Inside a USB 2.0 Type-A socket this part carries four contacts, stops the plug and passes its 35 N push to the board. Datum: centre of the mouth; y inward, mm.

- Tongue, by the standard: 1.84 × 11.1, its back 0.64 off the wall at x 2.56. The plug stops at y 8.88.
- Contacts, at z ±1 and ±3.5: strip 1.0 × 0.3, entering from the rear. Shanks are 1.5 wide, y 11.8 to 13.2, backs at x 1.08; teeth on both edges stand 0.1 proud and bite into this part. Crowns stand at x −0.33, y 3.8, and move to x 0.08. Tips end at y 1.65 and must be out of a plug's reach.
- Metal shell: 5.12 × 12.5 inside; its −x wall ends at y 11.2. Its walls flex ahead of y 10. Two fingers, 1.2 wide, reach 0.98 in from the +x wall at z ±3, y 3.
- Board: face at x −2.86, 1.2 thick, 1.5 holes at y 12.1, z ±2.7.

Soldering happens alongside. V-0; 200,000 a year.

Soldering heat rules out a soft plastic, so this is a moulding in glass-filled PBT, V-0. The tool opens square to the tongue's broad face, and one slide forms the contact seats from the rear.

The base is 0.04 mm larger than the shell. Its first 1.1 mm is relieved, so it grips only behind y = 10 and leaves the shell's walls free to flex.

A foot reaches the board and ends in two posts, staked with 2.2 mm heads. In shear they carry 35 N over two 1.5 mm sections, or 10 MPa.

Each contact lies in a channel 1.2 mm wide and 1.0 mm deep. A lip at its front end covers the tip; a pocket through the tongue's back forms the lip's underside and gives the tip room to move.

The shell's fingers reach 0.34 mm past the 0.64 mm gap, so two grooves 0.4 mm deep in the tongue's back clear them.

The part in CadQuery (millimetres):

```python
"""Insulator."""

from math import cos, radians, tan
import cadquery as cq

BREAK = 0.2
PLAY = 0.1
GRIP = 0.04  # of the press fits
PORT_W, PORT_H, PORT_DEPTH = 5.12, 12.5, 8.88
TONGUE_T, TONGUE_H, TONGUE_L, TONGUE_GAP = 1.84, 11.1, 8.38, 0.64
TONGUE_X = PORT_W / 2 - TONGUE_GAP - TONGUE_T
PINS = (3.5, 1, -1, -3.5)  # VBUS, D-, D+, ground
LEAD_IN = 0.3
SOCKET_L, FOOT_W = 13.2, 7.6
POST_D, POST_Y, POST_Z, HEAD_D, HEAD_H = 1.4, 12.1, 2.7, 2.2, 0.55
SHELL_T, SHELL_R = 0.3, 0.6
SHELL_W = PORT_W + 2 * SHELL_T
FLOOR_L = 11.2
FINGER_Z = 3
FINGER_ROOT = 10
FINGER_NECK = 4.6
FINGER_PATH = [(0, FINGER_NECK), (0, 4.07), (1.27, 3), (0.15, 1.6)]  # (inward from the wall, y): a steep holding flank, the crown, a flatter entry
BOARD_T = 1.2
POST_HOLE = 1.5
BOARD_X = -SHELL_W / 2 - BOARD_T
POST_L = (POST_HOLE**2 * BOARD_T + HEAD_D**2 * HEAD_H) / POST_D**2  # before it is staked
CHANNEL_W, CHANNEL_D, CHANNEL_Y = 1.2, 1, 2.3
CONTACT_T = 0.3
TUNNEL_X, SEAT_X, SLOT_T = -0.6, TONGUE_X + CHANNEL_D, CONTACT_T - GRIP
SHANK_Y = 11.8
SHANK_W = 1.5
CROWN_X = -0.22
CROWN_Y = 3.8
RAMP = radians(28)
POCKET_Y, GROOVE_W, GROOVE_D = (1.35, 2.9), 1.6, 0.4  # in the tongue's back, for the contacts' tips and the shell's fingers


def block(xs, ys, zs):
    """A box between three pairs of limits."""
    size = [abs(b - a) for a, b in (xs, ys, zs)]
    return cq.Workplane("XY").box(*size, centered=False).translate((min(xs), min(ys), min(zs)))


def ramp(y):
    """The x of the contact's face between its crown and its tip."""
    return CROWN_X + (CROWN_Y - y) * tan(RAMP) - CONTACT_T / 2 / cos(RAMP)


staked = True

# Base, pressed into the shell behind the fingers' roots, and a foot whose two posts are staked in the board and hand it the plug's push
outline = cq.Sketch().rect(PORT_W + GRIP, PORT_H + GRIP).vertices().fillet(SHELL_R + GRIP / 2)
insulator = (
    cq.Workplane("XZ", origin=(0, SOCKET_L, 0))
    .placeSketch(outline)
    .extrude(SOCKET_L - PORT_DEPTH)
    .faces("<Y").edges().chamfer(FINGER_ROOT - PORT_DEPTH, BREAK)
    .faces(">Y").edges().chamfer(SHELL_R - PLAY)
    .union(block((-SHELL_W / 2, 0), (FLOOR_L, SOCKET_L), (-FOOT_W / 2, FOOT_W / 2)))
)
steps = [(-SHELL_W / 2, POST_HOLE, BOARD_T), (BOARD_X, HEAD_D, HEAD_H)] if staked else [(-SHELL_W / 2, POST_D, POST_L)]
for x, diameter, length in steps:
    insulator = insulator.union(
        cq.Workplane("YZ", origin=(x, 0, 0))
        .pushPoints([(POST_Y, POST_Z), (POST_Y, -POST_Z)])
        .circle(diameter / 2)
        .extrude(-length)
    )
insulator = insulator.faces("<X").edges().chamfer(BREAK)

# Tongue
tongue = block((TONGUE_X, TONGUE_X + TONGUE_T), (PORT_DEPTH - TONGUE_L, PORT_DEPTH), (-TONGUE_H / 2, TONGUE_H / 2))
insulator = insulator.union(tongue.faces("<Y").edges().chamfer(LEAD_IN))

# Two grooves in its back make room for the fingers of the shell's +x wall
back = TONGUE_X + TONGUE_T
for z in (FINGER_Z, -FINGER_Z):
    insulator = insulator.cut(block((back - GROOVE_D, back), (0, FINGER_PATH[1][1]), (z - GROOVE_W / 2, z + GROOVE_W / 2)))

# For each contact a channel, a tunnel through the base whose wall backs the shank, and a slot for the teeth
for z in PINS:
    width = (z - CHANNEL_W / 2, z + CHANNEL_W / 2)
    insulator = (
        insulator
        .cut(block((TONGUE_X, SEAT_X), (CHANNEL_Y, PORT_DEPTH), width))
        .cut(block((TUNNEL_X, SEAT_X), (PORT_DEPTH, SOCKET_L), width))
        .cut(block((SEAT_X - SLOT_T, SEAT_X), (SHANK_Y, SOCKET_L), (z - SHANK_W / 2, z + SHANK_W / 2)))
    )
    # A pocket from the back leaves a lip over the contact's tip, which holds it down and preloads it
    start, end = POCKET_Y
    pocket = (
        cq.Workplane("XY", origin=(0, 0, z))
        .polyline([(ramp(start), start), (ramp(CHANNEL_Y), CHANNEL_Y), (SEAT_X, end), (back, end), (back, start)])
        .close()
        .extrude(CHANNEL_W / 2, both=True)
    )
    insulator = insulator.cut(pocket)

result = insulator
```
